This is the upright housing of a kitchen faucet. It carries the spout and a side-mounted valve, and hides four hoses; it holds no water pressure. Heights are from its foot.

- Foot: takes a ring with an M45 x 1 thread up to 12 mm and a 47 x 1.5 mm flange.
- Top, at 186 mm: takes an M20 x 1 post, 10 mm long, under a 28.6 mm tube.
- Valve axis: horizontal, at 74 mm. The valve seat's 28.8 mm cup has a 31.8 mm flange that bears 25 mm from the body's axis. Its chin, 25.4 mm wide, reaches 10.5 mm below the valve axis, and a 13 mm barrel 14 mm below. The seat enters from the side.
- An M33 x 1 nut, 36.5 to 45.3 mm out, clamps the seat with 2 kN.
- The handle's hub is a 38 mm rounded square.
- Loads: 11.5 N·m bending at the top; 3.6 N·m twist from the handle.
- Visible, wet, often wiped; bright finish.
- 50,000 a year.

With no pressure to hold, the housing can be die-cast zinc, polished and chromed. At 50,000 a year the die with its slides is justified.

The outside runs from a 50 mm rounded square at the foot to a 28.6 mm round that meets the tube. The cavity narrows upward so that its core draws out of the foot, and lobes lighten the corners. At the threaded top, 28.6 mm outside and 20 mm inside, the bending gives 11,500 / 1,750 mm³ = 6.6 MPa.

The side boss repeats the hub's 38 mm square and ends 47 mm out. Its cast window passes the seat's chin with 0.1 to 0.3 mm a side and so stops the seat from turning. The shoulder at 25 mm takes the clamp. The 32 mm bore in front of it and all three threads are cut after casting, because cast, drafted walls won't give those fits.

The part in CadQuery (millimetres):

```python
"""Body."""

from math import cos, radians, sin, sqrt, tan
import cadquery as cq

DRAFT = 0.6
SLOPE = tan(radians(DRAFT))
CROWN = 15                                  # half the arc of each bulging side of a rounded square
BODY_HEIGHT = 186
BODY_ROWS = [(0, 50, 6.5), (47, 47.5, 6), (93, 42.5, 6), (140, 35, 6), (165, 31, 7.5), (BODY_HEIGHT, 28.6, 14.2)]
CAVITY_LOBES = [(37, 11), (-37, 11), (135, 5), (-135, 5)]               # angle and width
BOSS_LOBE, BOSS_LOBE_TIP = 5.8, 17.6
CAVITY_ROWS = [(0, 45, 5), (44, 42.4, 4), (88, 37.6, 4), (132, 31, 4), (176, 23.4, 7)]
VALVE_HEIGHT, BOSS_END, BOSS_BLEND = 74, 47, 8.5
HUB_WIDTH, HUB_CORNER = 38, 4.6
RING_THREAD = 45
RING_FLANGE = 47
RING_FLANGE_T = 1.5
FOOT_SCREWED = 13
FOOT_BORED = 15.5
SEAT_LEDGE = 25
SEAT_CUP = 28.8
INLET_Y = 6.2
INLET_MOUTH = -10.5
OUTLET_MOUTH = -14
BARREL_D = 13
CHIN_WIDTH, WINDOW_PLAY = 2 * INLET_Y + BARREL_D, 0.25
CLAMP_THREAD = 33
BOSS_THREAD_END, BOSS_BORE = 35, CLAMP_THREAD - 1
POST_THREAD = 20
POST_SCREWED = 10


def pillow(workplane, width, corner):
    """A square with bulging sides and round corners; a circle when the corner is half the width."""
    c, s = cos(radians(CROWN)), sin(radians(CROWN))
    centre = s * (width / 2 - corner) / (1 - c + s)
    x, y, tip = centre + corner * c, centre + corner * s, centre + corner / sqrt(2)
    return (
        workplane.moveTo(x, -y)
        .threePointArc((width / 2, 0), (x, y)).threePointArc((tip, tip), (y, x))
        .threePointArc((0, width / 2), (-y, x)).threePointArc((-tip, tip), (-x, y))
        .threePointArc((-width / 2, 0), (-x, -y)).threePointArc((-tip, -tip), (-y, -x))
        .threePointArc((0, -width / 2), (y, -x)).threePointArc((tip, -tip), (x, -y))
        .close()
    )


def lofted(rows):
    """A smooth solid through rounded squares: (height, width, corner radius)."""
    wires = [pillow(cq.Workplane("XY", origin=(0, 0, z)), width, corner).val() for z, width, corner in rows]
    return cq.Workplane(obj=cq.Solid.makeLoft(wires))


def stepped(workplane, *steps):
    """A round core about the workplane's y through (diameter, height)."""
    profile = [(0, steps[0][1]), *[(d / 2, z) for d, z in steps], (0, steps[-1][1])]
    return workplane.polyline(profile).close().revolve(360, (0, 0, 0), (0, 1, 0))


def rounded(length, width, corner):
    return cq.Sketch().rect(length, width).vertices().fillet(corner)


def body_cavity():
    """It follows the skin, but toward the foot it is round for the thread, with a lobe that lightens each corner."""
    cavity = stepped(cq.Workplane("XZ"), (RING_THREAD - 1.6, 0), (RING_THREAD - 5.6, BODY_HEIGHT))
    for angle, width in CAVITY_LOBES:
        top = 150
        lobe = (
            cq.Workplane("XY")
            .placeSketch(
                rounded(15, width, 0.8),
                rounded(15 - 2 * SLOPE * top, width - 2 * SLOPE * top, 0.8).moved(cq.Location((0, 0, top))),
            )
            .loft()
            .translate((20, 0, 0))
            .rotate((0, 0, 0), (0, 0, 1), angle)
        )
        cavity = cavity.union(lobe)
    return cavity.intersect(lofted(CAVITY_ROWS))


def body_outside():
    hub = pillow(cq.Workplane("YZ", origin=(0, 0, VALVE_HEIGHT)), HUB_WIDTH, HUB_CORNER).extrude(BOSS_END)
    # the seam where the hub leaves the skin
    seam = cq.selectors.BoxSelector(
        (10, -25, VALVE_HEIGHT - HUB_WIDTH / 2 - 5), (30, 25, VALVE_HEIGHT + HUB_WIDTH / 2 + 5), boundingbox=True
    )
    return (
        lofted(BODY_ROWS)
        .union(hub)
        .edges(seam).fillet(BOSS_BLEND)
        .faces(">X").edges().fillet(0.5)
    )


def boss_core():
    """The valve's room as cast: a shoulder for the inlet seat, a window that passes its sockets and keys it, and a lobe that lightens each corner."""
    inner, ledge = 10, SEAT_LEDGE + 0.3
    core = stepped(cq.Workplane("YX", origin=(0, 0, VALVE_HEIGHT)),
                   (SEAT_CUP + 0.3, inner), (SEAT_CUP + 0.6, ledge), (BOSS_BORE - 0.8, ledge), (BOSS_BORE - 0.3, BOSS_END))
    for angle in (45, -45):
        lobe = (
            cq.Workplane("ZY", origin=(BOSS_END, 0, VALVE_HEIGHT))
            .transformed(rotate=(0, 0, angle))
            .placeSketch(rounded(2 * BOSS_LOBE_TIP, BOSS_LOBE, 1.5))
            .extrude(BOSS_END - inner, taper=DRAFT)
        )
        core = core.union(lobe)
    for width, depth, end in ((CHIN_WIDTH, -INLET_MOUTH, BOSS_END), (BARREL_D - 0.3, -OUTLET_MOUTH, ledge)):
        play = WINDOW_PLAY + SLOPE * (end - ledge)
        window = (
            cq.Workplane("ZY", origin=(end, 0, VALVE_HEIGHT - (depth + play) / 2))
            .placeSketch(rounded(depth + play, width + 2 * play, 0.8))
            .extrude(end - inner, taper=DRAFT)
        )
        core = core.union(window)
    return core


boss_thread = stepped(cq.Workplane("YX", origin=(0, 0, VALVE_HEIGHT)),
                      (BOSS_BORE, SEAT_LEDGE), (BOSS_BORE, BOSS_THREAD_END),
                      (CLAMP_THREAD, BOSS_THREAD_END), (CLAMP_THREAD, BOSS_END))
foot_thread = stepped(cq.Workplane("XZ"),
                      (RING_FLANGE + 0.2, 0), (RING_FLANGE + 0.2, RING_FLANGE_T), (RING_THREAD, RING_FLANGE_T), (RING_THREAD, FOOT_SCREWED),
                      (RING_THREAD - 1, FOOT_SCREWED), (RING_THREAD - 1, FOOT_BORED))
post_thread = cq.Workplane("XY", origin=(0, 0, BODY_HEIGHT)).circle(POST_THREAD / 2).extrude(-(POST_SCREWED + 1))

result = (
    body_outside()
    .cut(body_cavity())
    .cut(boss_core())
    .cut(boss_thread)
    .cut(foot_thread)
    .cut(post_thread)
)
```
